One bolt joins the piston of an air gripper to its steel stem and must also stop air at 0.6 MPa from leaking between the two chambers through its own hole. From the seat of its head, the piston offers a 9 mm counterbore 4 mm deep on one side and a 5.3 mm hole through 4 mm of aluminium on the other, after which comes the stem's M5 thread, 9.5 mm deep; beyond the counterbore the cap leaves an 11 mm wide space that ends 5.95 mm from the seat. It is pulled with 686 N at each closing stroke, once a second, is sealed by a 7 x 1 mm O-ring, and is tightened from the cap's end; the yearly need is 2,000.

A standard cap screw has no place for the O-ring, so this one is turned from stainless 420, broached, hardened and passivated.

The head is 8.85 mm across. Its groove has a 7.4 mm floor, which leaves 0.8 mm for the 1 mm cord: a squeeze of 20%. Groove and socket need length one above the other, so the head is 5 mm high and stands 1 mm out of the piston, still 0.95 mm clear of the cap. The socket for a 4 mm key is 2.5 mm deep and ends where the groove begins. Only the round pilot hole runs on, which leaves 1.7 mm of wall inside the groove.

The 12 mm shank puts 8 mm into the stem. Tightened to 5.1 N m it clamps with about 5.1 / (0.2 × 0.005) = 5,100 N, well above the 686 N that tries to part the joint.

The model, in FreeCAD:

```python
"""Piston bolt. The head stands on z = 0 and the shank points down."""

import math
import FreeCAD as App
import Part
from FreeCAD import Vector

EDGE = 0.3
M5 = (5, 0.8)
DRILL_POINT = 118
MOUTH = 0.4  # chamfer at the socket's mouth
HEAD_BORE_D = 9
BOLT_L, BOLT_HEAD_D, BOLT_HEAD_H = 12, HEAD_BORE_D - 0.15, 5
BOLT_TIP = 0.6
BOLT_GROOVE_D = 7.4
BOLT_GROOVE_W = 1.3
BOLT_GROOVE_Z = 1.2
KEY_AF, KEY_PLAY, KEY_DEPTH, KEY_DRILL = 4, 0.05, 2.5, 3


def point_length(d):
    return d / 2 / math.tan(math.radians(DRILL_POINT / 2))


r, head = M5[0] / 2, BOLT_HEAD_D / 2
profile = [
    (0, -BOLT_L), (r - BOLT_TIP, -BOLT_L), (r, BOLT_TIP - BOLT_L), (r, 0),
    (head - EDGE, 0), (head, EDGE),
    (head, BOLT_GROOVE_Z), (BOLT_GROOVE_D / 2, BOLT_GROOVE_Z),
    (BOLT_GROOVE_D / 2, BOLT_GROOVE_Z + BOLT_GROOVE_W), (head, BOLT_GROOVE_Z + BOLT_GROOVE_W),
    (head, BOLT_HEAD_H - EDGE), (head - EDGE, BOLT_HEAD_H),
    # Pilot hole, with room for the broach's chips
    (KEY_AF / 2 + MOUTH, BOLT_HEAD_H), (KEY_AF / 2, BOLT_HEAD_H - MOUTH),
    (KEY_AF / 2, BOLT_HEAD_H - KEY_DRILL), (0, BOLT_HEAD_H - KEY_DRILL - point_length(KEY_AF)),
]
points = [Vector(x, 0, z) for x, z in profile]
bolt = Part.Face(Part.makePolygon(points + points[:1])).revolve(Vector(0, 0, 0), Vector(0, 0, 1), 360)

key_r = (KEY_AF + KEY_PLAY) / 2 / math.cos(math.radians(30))
corners = [Vector(key_r * math.cos(math.radians(60 * i)), key_r * math.sin(math.radians(60 * i)), BOLT_HEAD_H)
           for i in range(6)]
key = Part.Face(Part.makePolygon(corners + corners[:1])).extrude(Vector(0, 0, -KEY_DEPTH))

result = bolt.cut(key).removeSplitter()
Part.show(result)
```
